- Joins a sprue picker's two slides: it runs on a beam behind and guides a vertical arm in front.
- Datum: y 0 on the arm's centre line, z 0 midway between the beam's rails.
- Behind: four rail blocks at y +63 and −73, z ±41. In front: two at y 0, z −51 and −114. Each has M4 threads on a 26 mm square.
- In front: lift cylinder, M5 at y −73 ±12, z −110 and −132; shock absorber bracket, M6 at y −39 ±8, z −82 and −114; cylinder support, M5 at y −32 and −44, z 110.
- Behind: kick cylinder's bracket, M5 at y −54, z 76 and 90; two stop brackets, M5 at y +65 and −75, z −75 and −89; arm lock, M5 at y −50 ±14, z −144; hose box, M4 at y −48 and −20, z 134.
- Through the plate: sensor for the raised arm, M8 × 1 at y 24, z −153; the arm's three air tubes and sensor lead, 15 mm hole at y −26, z 92. Their clip sits in front, M4 at y −26, z −35.
- Under the plate's bottom edge: the arm lock's 8 mm pin, at y −50, z −158.
- Loads: 0.8 kN on each front block; stops of 730 N.
- Accelerated every cycle; 300 a year.

Everything bolts to one of two parallel faces, so the part wants to be a flat plate. I mill it from 14 mm 6061. A casting would need both faces and all the holes machined anyway.

The thickness comes from the screws. Blocks sit on both sides, so each is fixed from the face opposite, with its heads sunk 6 mm. That leaves 8 mm of metal under the heads and keeps them out of the way of what moves past. The support's M5 holes are tapped right through, and so are the sensor's M8 × 1 and the line clip's M4.

The outline follows the bolt groups, about 198 × 311 mm overall, with an ear at the top and one at the bottom instead of a full rectangle. A window of 90 × 80 mm between the block groups takes out about 0.27 kg that the kick would otherwise have to start and stop. All inner corners have radii that an end mill can cut. Clear anodising protects it from oil and handling.

The part in FreeCAD (millimetres):

```python
"""Carriage."""

import math
import FreeCAD as App
import Part
from FreeCAD import Vector

PX = Vector(1, 0, 0)
NX = Vector(-1, 0, 0)
SIDES = (-1, 1)
CLEARANCE = {3: 3.4, 4: 4.5, 5: 5.5, 6: 6.6, 8: 9, 10: 11}
COUNTERBORE = {4: 7.5, 5: 9.5, 6: 11, 8: 14.5}
AXIS_Z = 620
BEAM_X = -132
RAIL_SEAT = 25
RAIL_Z = 41
BLOCK_H = 28
BLOCK_HOLES = 26
KICK_NOSE = -522
KICK_SHOCK_Z = 538
KICK_BRACKETS = (-537, -397)
COLLAR_L = 27
CARRIAGE_X, CARRIAGE_T = BEAM_X + RAIL_SEAT + BLOCK_H, 14
CARRIAGE_FACE = CARRIAGE_X + CARRIAGE_T
ARM_Y = -462
CARRIAGE = Vector(CARRIAGE_X, ARM_Y, AXIS_Z)
CARRIAGE_OUTLINE = [(-556, 468, 6), (-480, 468, 9), (-470, 457, 5), (-424, 457, 8), (-368, 556, 20), (-368, 688, 20), (-468, 688, 12), (-468, 768, 8),
                    (-524, 768, 8), (-524, 738, 9), (-554, 738, 8), (-554, 696, 9), (-566, 684, 14), (-566, 556, 12), (-556, 544, 12)]
KICK_BLOCKS = [(y, AXIS_Z + s * RAIL_Z) for y in (-399, -535) for s in SIDES]
ARM_BLOCKS = [(ARM_Y, z) for z in (506, 569)]
KICK_BRACKET_T = 12
KICK_BRACKET_SCREWS = [(KICK_NOSE + KICK_BRACKET_T / 2, z) for z in (696, 710)]
SHOCK_BRACKET_SCREWS = [(y, KICK_SHOCK_Z + s * 7) for y in KICK_BRACKETS for s in SIDES]
HOOD_SCREWS = [(y, 754) for y in (-510, -482)]
TUBE_WINDOW = (-488, 712)
LOCK_Y = -512
LOCK_HEIGHT = 462
LOCK_SCREWS = [(LOCK_Y + s * 14, LOCK_HEIGHT + 14) for s in SIDES]
UP_SENSOR = (-438, 467)
CLIP = (-501, 585)
CLIP_SCREW = 13
LIFT_Y = -535
LIFT_Z = 478
LIFT_SCREWS = [(LIFT_Y + s * 12, LIFT_Z + z) for s in SIDES for z in (10, 32)]
STEADY_Z, STEADY_H = 722, 16
STEADY_SCREWS = [(y, STEADY_Z + STEADY_H / 2) for y in (-506, -494)]
ARM_Z = 472
BUFFER = Vector(CARRIAGE_FACE, -501, ARM_Z + COLLAR_L)  # bracket of the arm's shock absorbers
BUFFER_HEEL = (16, 46)
BUFFER_SCREWS = [(BUFFER.y + s * 8, BUFFER.z + z) for z in (7, BUFFER_HEEL[1] - 7) for s in SIDES]


def outline(corners):
    """A face in the YZ plane through rounded corners (y, z, radius), anticlockwise."""
    points = [Vector(0, y, z) for y, z, _ in corners]
    arcs = []
    for k, (_, _, r) in enumerate(corners):
        point = points[k]
        back = (points[k - 1] - point).normalize()
        on = (points[(k + 1) % len(points)] - point).normalize()
        centre = point + (back + on) * (r / back.cross(on).Length)
        middle = centre + (point - centre).normalize() * r
        reach = r / math.tan(back.getAngle(on) / 2)
        arcs.append((point + back * reach, middle, point + on * reach))
    edges = []
    for arc, following in zip(arcs, arcs[1:] + arcs[:1]):
        edges.append(Part.Arc(*arc).toShape())
        edges.append(Part.LineSegment(arc[2], following[0]).toShape())
    return Part.Face(Part.Wire(edges))


def holes(shape, d, places, way, depth):
    return shape.cut([Part.makeCylinder(d / 2, depth, Vector(*at), way) for at in places])


def counterbored(shape, size, places, way, depth, sink):
    shape = holes(shape, CLEARANCE[size], places, way, depth)
    return holes(shape, COUNTERBORE[size], places, way, sink)


def square(middle, pitch):
    return [(middle[0] + a * pitch / 2, middle[1] + b * pitch / 2) for a in SIDES for b in SIDES]


def front(places):
    return [(CARRIAGE_T, y - CARRIAGE.y, z - CARRIAGE.z) for y, z in places]


def back(places):
    return [(0, y, z) for _, y, z in front(places)]


carriage = outline([(y - CARRIAGE.y, z - CARRIAGE.z, r) for y, z, r in CARRIAGE_OUTLINE]).extrude(PX * CARRIAGE_T)
window = outline([(-50, -26, 12), (40, -26, 12), (40, 54, 12), (-50, 54, 12)]).extrude(PX * CARRIAGE_T)
carriage = carriage.cut(window)
carriage = counterbored(carriage, 4, front(p for b in KICK_BLOCKS for p in square(b, BLOCK_HOLES)), NX, CARRIAGE_T, 6)
carriage = counterbored(carriage, 4, back(p for b in ARM_BLOCKS for p in square(b, BLOCK_HOLES)), PX, CARRIAGE_T, 6)
carriage = counterbored(carriage, 5, front(KICK_BRACKET_SCREWS + SHOCK_BRACKET_SCREWS + LOCK_SCREWS), NX, CARRIAGE_T, 6)
carriage = counterbored(carriage, 5, back(LIFT_SCREWS), PX, CARRIAGE_T, 6)
carriage = counterbored(carriage, 6, back(BUFFER_SCREWS), PX, CARRIAGE_T, 6)
carriage = counterbored(carriage, 4, front(HOOD_SCREWS), NX, CARRIAGE_T, 6)
carriage = holes(carriage, 5, front(STEADY_SCREWS), NX, CARRIAGE_T)
carriage = holes(carriage, 8, front([UP_SENSOR]), NX, CARRIAGE_T)  # M8 x 1
carriage = holes(carriage, 15, front([TUBE_WINDOW]), NX, CARRIAGE_T)
carriage = holes(carriage, 4, front([(CLIP[0] + CLIP_SCREW, CLIP[1])]), NX, CARRIAGE_T)

result = carriage
Part.show(result)
```
